When a robot's forearm folds up, it enters a hollow in the front of the painted, cast upper arm; this part, glued to the hollow's floor, must protect both if the forearm overruns. From the crease in the hollow's floor, one flat runs 20.7 mm down to the round elbow housing, and the other runs 16.3 mm up, turned outward by 42.5°; both are over 45 mm wide. Above them a third flat, turned outward by another 30°, runs on to the arm's front. At the elbow's folding limit, the clamp at the forearm's root comes closest in two places: a round screw boss, 6 mm across and lying 20 mm long across the arm, is 2.5 mm off the upper flat, near its top, and the clamp's end rim is 0.7 mm off the third flat. The elbow's 25 N m can press the boss down with about 440 N, at a lever of 57 mm, and 8,000 pieces a year are needed.

The floor of the hollow has the same section over its whole width, so the pad can be a strip of constant section: natural rubber, extruded with the bend already in it and cut to length. That needs only a cheap die, which suits 8,000 a year, and the pad lies in the crease without being forced.

It is 1.2 mm thick, to take little of the room into which the forearm folds. The lower leg is 19.7 mm long and stops 1 mm short of the elbow housing. The upper leg is 15.5 mm long and ends just below the top of its flat, so no edge stands out there to be peeled off.

The cut length is 40 mm, which stays inside the hollow's sides. The boss presses on the upper leg, 2 mm from its end; the lower leg isn't touched. Sunk halfway into the rubber, the boss bears on about 4 x 20 mm, and 440 N there is about 5.5 MPa. That squeezes the pad hard, but natural rubber bears it for a short blow.

The pad can't protect the paint alone: a square rim on the clamp strikes the bare third flat after 0.8° of overrun, and the boss reaches the pad only after 1.3°. Nor can the pad run on over that flat, where only 0.7 mm is free. So the clamp's designer is asked to bevel the rim of both its halves where it faces the hollow, 3.5 mm along the forearm and 2 mm deep; 1.5 mm of the rim's wall is left. It then stands 2.4 mm off the third flat, and comes only 2.1 mm nearer even if the boss squeezes the pad right through, so 0.3 mm stays free. The model below shows only the pad; the bevel belongs to the clamp, which doesn't have it yet. Until it does, the rim can still damage the third flat's paint in an overrun.

CAD program (FreeCAD, mm):

```python
"""Elbow pad, as it lies in the upper arm: X points forward out of the hollow, Z up the arm, and the hollow's crease runs along Y at x = 10, z = -26."""

import math
import FreeCAD as App
import Part
from FreeCAD import Vector

ELBOW = (16, 0, -80.5)


def across(points, y0, y1):
    """A prism along Y on an outline of (x, z)."""
    corners = [Vector(x, y0, z) for x, z in points]
    return Part.Face(Part.makePolygon(corners + corners[:1])).extrude(Vector(0, y1 - y0, 0))


ARM_HUB_HIGH = 13
ARM_HUB_Z = -ARM_HUB_HIGH / 2
ARM_ELBOW = -math.hypot(ELBOW[0], ARM_HUB_Z - ELBOW[2])
SCOOP, PAD_RUBBER, PAD_WIDE = [(10, -60), (10, -26), (21, -14), (40, -8)], 1.2, 40  # the hollow in which the forearm folds, as (x, z), and its rubber pad


def elbow_pad_outline():
    (x, z), (slope_x, slope_z) = SCOOP[1], SCOOP[2]
    slope = Vector(slope_x - x, 0, slope_z - z)
    out = Vector(slope.z, 0, -slope.x).normalize() * PAD_RUBBER
    end = Vector(x, 0, z) + slope * 0.95
    return [(x, ARM_ELBOW + 30), (x, z), (end.x, end.z), (end.x + out.x, end.z + out.z), (x + PAD_RUBBER, z - 0.4), (x + PAD_RUBBER, ARM_ELBOW + 30)]


pad = across(elbow_pad_outline(), -PAD_WIDE / 2, PAD_WIDE / 2)

result = pad
Part.show(result)
```
